Two concealed hinges need firm ground inside the left edge of a sheet-metal cabinet door, made 300 times a year. With the door shut, x from the cabinet's centre, y back from the doorway's face and z up from the bench, the door's skin has inner faces at x = -188.8 and y = -28.8, joined by a 13.8 mm radius, and its inner plate ends at y = -3.2, where the hinge ears, 12 x 45 mm, bear at x = -180.5, z = 122 and 382, each with two M3 screws 33 mm apart and a body 18 mm high that reaches in to x = -174.5 and forward to y = -14. The worst load is a 60 N knock at the free edge of the fully open door, 370 mm from the ears, which pries at each hinge with 11 N m.

The knock tries to lever the hinge ears off the door. Each ear can only tip about its edge, 6 mm from the screws, so each of its two screws pulls with about 11,100 / 6 / 2 = 925 N. The door's 1.2 mm sheet would hold just over two turns of M3. This bar is 3 mm thick and holds six, tapped straight into it.

It is S235 steel, laser-cut, bent to an angle and tapped. It is welded in bare and powder coated with the door, its threads plugged. One leg lies behind the inner plate and reaches the skin's side. The other runs forward to the skin's front. Welded in, the angle closes the door's corner to a tube, which resists twisting far better than an open edge.

Notches 20 mm high, open to the left, take the hinge bodies with 1 mm to spare above and below. The tube is open there, so the bar runs on 40 mm past each hinge's centre, to 340 mm in all, and joins the skin again beyond them.

The part in build123d (millimetres):

```python
"""Hinge bar. An angle that closes the skin's corner to a tube."""

from build123d import *

T, PLATE = 1.2, 3  # thickness of the door's sheet and of this bar, which is bent at an inside radius of one thickness
X = 190
FRONT = -30
GAP = 2
HINGE_Z = (122, 382)
HINGE_X = -180.5
HINGE_W = 12
HINGE_PITCH = 33
CUP_L = 18
HINGE_SCREWS = [(HINGE_X, z + s * HINGE_PITCH / 2) for z in HINGE_Z for s in (-1, 1)]
MORTISE_PLAY = 1
BAR_X = -155
UP = (0, 0, 1)
FORE = (0, -1, 0)
CUT = Mode.SUBTRACT


def span(half, middle=0):
    return middle - half, middle + half


def at(point, way=UP):
    return Plane(point, z_dir=way).location


def block(x, y, z, mode=Mode.ADD):
    with Locations((sum(x) / 2, sum(y) / 2, sum(z) / 2)):
        Box(abs(x[1] - x[0]), abs(y[1] - y[0]), abs(z[1] - z[0]), mode=mode)


def rods(d, length, points=((0, 0, 0),), way=UP, mode=Mode.ADD):
    with Locations(*[at(p, way) for p in points]):
        Cylinder(d / 2, length, align=(Align.CENTER, Align.CENTER, Align.MIN), mode=mode)


def folded(plane, middle_line, reach, t=T, r=T):
    """A bent strip of sheet; reach is its extent along the plane's normal."""
    with BuildPart() as strip:
        with BuildSketch(plane.offset(reach[0])):
            with BuildLine():
                FilletPolyline(*middle_line, radius=r + t / 2)
            trace(line_width=t)
        extrude(amount=reach[1] - reach[0], dir=plane.z_dir)
    return strip.part


def cup_notches():
    for z in HINGE_Z:
        block((-X, HINGE_X + HINGE_W / 2 + MORTISE_PLAY), span(20), span(CUP_L / 2 + MORTISE_PLAY, z), CUT)


y = -GAP - T - PLATE / 2
with BuildPart() as p:
    add(folded(Plane.XY, [(T - X, y), (BAR_X, y), (BAR_X, FRONT + T)], (HINGE_Z[0] - 40, HINGE_Z[1] + 40), PLATE, PLATE))
    rods(3, PLATE, [(x, -GAP - T, z) for x, z in HINGE_SCREWS], FORE, CUT)  # M3
    cup_notches()

result = p.part
```
